The tail of a lifting machine carries 14 loose weights, seven stacked on each side, and together they must weigh at least 300 kg. One person hangs each by hand, so none may pass 25 kg. That makes 2,100 a year.

Datum: the floor under the rear steering axis; forward is positive. The weights hang on two 30 mm pegs, at 110 behind and 587 up, and at 302 ahead and 539 up. Each stack has 133 mm of peg.

Keep clear of the steered tyres. They reach 430 up, and at 262 up they sweep to 295 from the axis in plan; the stack's inner face is 90 from the centreline. The tiller swings over at 706, and the deck ahead lies at 250. Weight far back works best. They stand in the rain.

Seven plates in 133 mm of peg makes each 19.05 mm thick, a stock size. Plain S235 plate is the cheapest dense material that a laser can cut to shape, and there is nothing to machine. Paint keeps it from rusting in the rain.

The outline fills the room there is. Behind and above the tyres the lower edge runs at 456 mm, 26 mm over the tread. Ahead of their sweep the plate drops to 262 mm, just above the deck. It stops at 665 mm, under the tiller. That gives 155,000 mm² after the holes, or 23.2 kg a plate and 325 kg in all, and each plate stays under the 25 kg limit.

The peg holes are 31 mm, so that a plate slides on without jamming. A slot of 150 × 34 mm near the top takes a gloved hand and lies almost straight above the balance point.

The model, in CadQuery:

```python
"""Counterweight, drawn flat: x is forward and y up from the floor under the steering axis, and z runs through the thickness."""

from math import cos, radians, sin
import cadquery as cq

T19 = 19.05
PIVOT, LEAN = (130, 1140), 16  # the front peg lies on a line down from this point, which leans 16 degrees from upright, its top to the rear
TAIL_TOP = 665
REAR_PEG = (-110, 587)
FRONT_PEG_Z = -625


def polar(length, angle, start=(0, 0)):
    return start[0] + length * cos(radians(angle)), start[1] + length * sin(radians(angle))


FRONT_PEG = polar(FRONT_PEG_Z, 90 + LEAN, PIVOT)


def make_counterweight():
    bend = (203, 456)
    return (
        cq.Workplane("XY")
        .polyline([(-250, 456), bend, (300, 262), (445, 262), (337, TAIL_TOP), (-250, TAIL_TOP)])
        .close()
        .extrude(T19)
        .edges("|Z")
        .filter(lambda e: abs(e.Center().x - bend[0]) > 1)
        .fillet(12)
        .edges(cq.selectors.NearestToPointSelector((*bend, T19 / 2)))
        .fillet(110)
        .faces(">Z")
        .workplane(origin=(0, 0, 0))
        .pushPoints([REAR_PEG, FRONT_PEG])
        .hole(31)
        .faces(">Z")
        .workplane(origin=(0, 0, 0))
        .center(90, 628)
        .slot2D(150, 34)  # hand hold
        .cutThruAll()
    )


result = make_counterweight()
```
